Please design the front cover for the electronics box in a small robot's chest. The datum is the centre of the box's rim.

The box measures 91 wide by 92 high outside, with 2.5 mm walls. Corner posts, 8 mm square round each screw, hold M3 threads at x ±41.5, y ±42. In the middle of the opening servo leads come within 0.8 mm of the rim's plane, so nothing may reach inward there.

The front needs a flat place of at least 45 by 35 mm for the owner's label, which must not rub off when the robot lands or slides on its face. The robot falls often. A fall puts up to 450 N on what lands first. Technicians open the cover for service. Rooms are dry. We build 50 robots a year with one cover each, and no tooling budget.

The label has to lie lower than what touches the floor. A block of 71 by 61.5 mm stands 7 mm proud of the 3 mm cover plate, and a field of 51 by 40.5 mm is sunk 2 mm into it. The frame round the field lands first.

PA12 printed from powder needs no mould, and this stepped, hollow shape costs no more than a plain one. The block is hollowed from behind, which leaves 2.5 mm at its sides and under the label.

A lip 1.5 mm deep and 1.5 mm wide locates the cover inside the box walls with 0.3 mm of play on each side. It keeps to the edge, clear of the leads, and is cut away at the corners for the posts. Its lower edges are chamfered, so that it finds the opening. Four 3.4 mm holes take the M3 screws. How the cover stands up to the 450 N landing is still to be tested.

CAD program (FreeCAD, mm):

```python
"""Chest lid. z = 0 lies on the box's rim."""

import FreeCAD as App
import Part
from FreeCAD import Vector

M3_CLEAR = 3.4
CHEST_W, CHEST_H, CHEST_Z = 91, 92, 101
CHEST_WALL, LID_T = 2.5, 3  # wall of the box and of the raised block, and thickness of the cover plate
CHEST_SCREW_EDGE = 4
CHEST_SCREWS = [(sx * (CHEST_W / 2 - CHEST_SCREW_EDGE), sy * (CHEST_H / 2 - CHEST_SCREW_EDGE)) for sx in (1, -1) for sy in (1, -1)]
PANEL_W, PANEL_H, PANEL_Z, PANEL_RISE = 71, 61.5, 96, 7
RECESS_W, RECESS_H, RECESS_DEPTH = 51, 40.5, 2
LIP_DEPTH = 1.5


def block(w, h, z0, z1, centre=(0, 0), radius=0):
    """Box from z0 to z1, centred in x and y, with rounded upright edges if a radius is given."""
    box = Part.makeBox(w, h, z1 - z0, Vector(centre[0] - w / 2, centre[1] - h / 2, z0))
    if radius:
        box = box.makeFillet(radius, [e for e in box.Edges if abs(e.Vertexes[0].Z - e.Vertexes[1].Z) > 0.001])
    return box


middle = (0, PANEL_Z - CHEST_Z)
lip_w, lip_h = CHEST_W - 2 * CHEST_WALL - 0.6, CHEST_H - 2 * CHEST_WALL - 0.6
top = LID_T + PANEL_RISE

lid = block(CHEST_W, CHEST_H, 0, LID_T, radius=0.6)
lid = lid.fuse(block(PANEL_W, PANEL_H, LID_T, top, middle, 0.6))
lid = lid.cut(block(RECESS_W, RECESS_H, top - RECESS_DEPTH, top, middle))

# hollow behind the raised panel
lid = lid.cut(block(PANEL_W - 2 * CHEST_WALL, PANEL_H - 2 * CHEST_WALL, 0, top - RECESS_DEPTH - CHEST_WALL, middle, 2))

# lips that locate it in the box
lips = block(lip_w, lip_h, -LIP_DEPTH, 0).cut(block(lip_w - 3, lip_h - 3, -LIP_DEPTH, 0))
for screw in CHEST_SCREWS:
    lips = lips.cut(block(3 * CHEST_SCREW_EDGE, 3 * CHEST_SCREW_EDGE, -LIP_DEPTH, 0, screw))
lid = lid.fuse(lips).removeSplitter()
lid = lid.makeChamfer(0.4, [e for e in lid.Edges if abs(e.CenterOfMass.z + LIP_DEPTH) < 0.001 and e.Length > 10])

for x, y in CHEST_SCREWS:
    lid = lid.cut(Part.makeCylinder(M3_CLEAR / 2, LID_T + 2, Vector(x, y, -1)))

result = lid
Part.show(result)
```
